- Lower of two arms that hang a pane-holding frame on an upright hinge pin, so that it can swing aside.
- Datum: the pin's axis.
- The pin is 25 mm, and a 36 mm round cap closes it under the arm.
- The arm joins the rear face of an upright steel disc, 300 mm across, 90 mm ahead of the axis.
- The hinge barrel ends just above the arm. The other arm's middle is 157 mm higher and bears the weight.
- Load: 400 kg of glass, 301 mm ahead of the axis, presses this arm back against the pin with about 8 kN, frame included. Hands pushing at the pane's edge add sideways twist.
- Outdoors; 40 a year.

The main force lies in the plane of the arm, from disc to pin, so a flat plate on its flat is the right member. I laser cut it from 12.7 mm S355 and weld it to the disc.

At the pin, 8 kN on 25 x 12.7 mm is 25 MPa, so no bush is needed here; the pin turns in the barrel instead. The end is rounded to 30 mm about the axis. That leaves 17.5 mm of steel round the hole and a full seat for the 36 mm cap.

Sideways twist from the pane's edge is harder on the weld than on the plate. The arm therefore widens along two tangents to a foot 160 mm wide. Its last 18 mm run straight, so the weld meets square corners and not thin points. The 25 mm hole carries no play of its own, since that is taken off the pin, and it is only 0.06 mm. A laser doesn't cut 12.7 mm plate that closely, and welding pulls the two arms out of line. I therefore laser cut the hole to 22 mm, and bore it to 25 mm H7 in one line with the other arm's once both are welded to the disc.

The part in build123d (millimetres):

```python
"""Lower lug."""

import math
from build123d import *

T13 = 12.7
TILT_PIN = 25
SWING_X = 178
DISC_X = 268
LUG_R, LUG_CORNER = 30, (72, 80)


def polar(r, angle, about=(0, 0)):
    return about[0] + r * math.cos(math.radians(angle)), about[1] + r * math.sin(math.radians(angle))


def chain(corners, closed):
    """Lines and tangent arcs through the corners."""
    points, edges, stops = [Vector(*c[:2]) for c in corners], [], []
    for k, (corner, here) in enumerate(zip(corners, points)):
        if len(corner) == 2:
            stops.append((here, None, here))
            continue
        back, ahead = (points[k - 1] - here).normalized(), (points[(k + 1) % len(points)] - here).normalized()
        half = math.radians(back.get_angle(ahead)) / 2
        reach, crown = corner[2] / math.tan(half), corner[2] / math.sin(half) - corner[2]
        stops.append((here + back * reach, here + (back + ahead).normalized() * crown, here + ahead * reach))
    for k, (start, middle, end) in enumerate(stops):
        if middle is not None:
            edges.append(Edge.make_three_point_arc(start, middle, end))
        if closed or k + 1 < len(stops):
            edges.append(Edge.make_line(end, stops[(k + 1) % len(stops)][0]))
    return Wire(edges)


def both_sides(half):
    return [*half, *[(c[0], -c[1], *c[2:]) for c in half[::-1] if c[1]]]


def lug(foot, centre, r):
    """A foot, listed anticlockwise, closed by two tangents and an arc about the centre."""
    def touch(point, hand):
        angle = math.atan2(point[1] - centre[1], point[0] - centre[0]) + hand * math.acos(r / math.dist(point, centre))
        return Vector(*polar(r, math.degrees(angle), centre))
    first, last, a, b = Vector(*foot[0]), Vector(*foot[-1]), touch(foot[-1], 1), touch(foot[0], -1)
    return Face(Wire([*chain(foot, False).edges(), Edge.make_line(last, a), Edge.make_tangent_arc(a, a - last, b), Edge.make_line(b, first)]))


def holes(d, *centres):
    with Locations(*centres):
        Circle(d / 2, mode=Mode.SUBTRACT)


foot = both_sides([LUG_CORNER, (DISC_X - SWING_X, LUG_CORNER[1])])[::-1]
centre = (0, 0)
r = LUG_R
pin = TILT_PIN
t = T13

with BuildPart() as p:
    with BuildSketch():
        add(lug(foot, centre, r))
        holes(pin, centre)
    extrude(amount=t)

result = p.part
```
